At the front end of each side rail of a benchtop gantry robot, a post holds the guide shaft and takes the thrust of the drive screw. Take the middle of the post's foot as datum. The rail below is 50 mm wide, with 5.5 mm bolt holes 12.5 mm either side of the middle. The 20 mm shaft runs front to back 40 mm up, and must be locked in place. The screw is parallel to it, 67 mm up, and ends in a 5 mm journal with a 7 × 5 mm bush and a 5 × 10 × 4 mm thrust bearing for each direction. The screw pushes or pulls with up to 360 N, and the shaft rests on the post with about 60 N. The same piece has to fit left and right, where the shaft lock is reached from the inner side. We need 40 a year, for indoor use.

The shaft and the screw must be parallel, so both seats belong in one piece and one set-up. That means milling, in 6061.

The block is 50 × 15 × 78 mm. Through its thickness the screw's bore has a 2.5 mm recess, a 5.5 mm wall for the bush, and a 7 mm recess. The thrust bearings press on the two sides of that wall, and the deeper recess leaves room for the parts that hold the outer bearing on.

At 360 N the moment at the foot is 360 × 67 = 24 N m, or 13 MPa on a 50 × 15 section. Two M5 threads in the foot, 12 mm deep, take bolts from below, each pulled with about 1.6 kN.

An M5 hole for the shaft's set screw comes in from each side. The second hole costs little and saves a left-hand and a right-hand version.

The part in CadQuery (millimetres):

```python
"""Front post. Origin: middle of its foot. It is tapped for the set screw from both sides, so that one piece serves left and right."""

import cadquery as cq

PITCH = {1.6: 0.35, 2: 0.4, 3: 0.5, 4: 0.7, 5: 0.8, 6: 1}
LEAD_IN = 0.5
FOOT_H = 30
BASE_T = 10
BASE_TOP = FOOT_H + BASE_T
RAIL = 50
RAIL_GRID = 25
RAIL_TOP = BASE_TOP + RAIL
THRUST_RECESS, THRUST_SINK, BEARING_WEB = 10.3, 2.5, 5.5  # thrust bearings: diameter of their recesses, depth of the inner one, and the wall between them
JOURNAL_BUSH_D = 7
BEARING_LEAD_IN = 0.3
POST_T = 15
POST_H = 78
Y_SHAFT_D, Y_SHAFT_Z, Y_SCREW_Z = 20, 130, 157
BOTH = (-1, 1)


def tap(body, plane, points, d, depth):
    """A blind thread; its core hole goes three pitches deeper."""
    return (
        body.copyWorkplane(cq.Workplane(plane))
        .pushPoints(points)
        .cboreHole(d - PITCH[d], d, depth, depth + 3 * PITCH[d])
    )


def bearing_seat(body, thick, z):
    """Through a wall, from the face where the screw comes in: a recess for each thrust bearing, and the bush's seat between them."""
    return (
        body.copyWorkplane(cq.Workplane("ZX", origin=(0, thick / 2, 0)))
        .pushPoints([(z, 0)])
        .hole(THRUST_RECESS, THRUST_SINK)
        .copyWorkplane(cq.Workplane("ZX", origin=(0, thick / 2 - THRUST_SINK, 0)))
        .pushPoints([(z, 0)])
        .cskHole(JOURNAL_BUSH_D, JOURNAL_BUSH_D + 2 * BEARING_LEAD_IN, 90)
        .copyWorkplane(cq.Workplane("XZ", origin=(0, -thick / 2, 0)))
        .pushPoints([(0, z)])
        .hole(THRUST_RECESS, thick - THRUST_SINK - BEARING_WEB)
    )


POST_SHAFT_Z = Y_SHAFT_Z - RAIL_TOP


def shaft_seat(body, thick, z):
    return (
        body.copyWorkplane(cq.Workplane("XZ", origin=(0, -thick / 2, 0)))
        .pushPoints([(0, z)])
        .hole(Y_SHAFT_D)
        .faces("<Y or >Y")
        .edges("%CIRCLE")
        .chamfer(LEAD_IN)
    )


post = cq.Workplane("XY").box(RAIL, POST_T, POST_H, centered=(True, True, False))
post = shaft_seat(post, POST_T, POST_SHAFT_Z)
post = (
    post.copyWorkplane(cq.Workplane("YZ", origin=(RAIL / 2, 0, 0)))
    .pushPoints([(0, POST_SHAFT_Z)])
    .hole(5)  # M5
)
post = tap(post, "YX", [(0, s * RAIL_GRID / 2) for s in BOTH], 5, 12)
post = bearing_seat(post, POST_T, Y_SCREW_Z - RAIL_TOP)

result = post
```
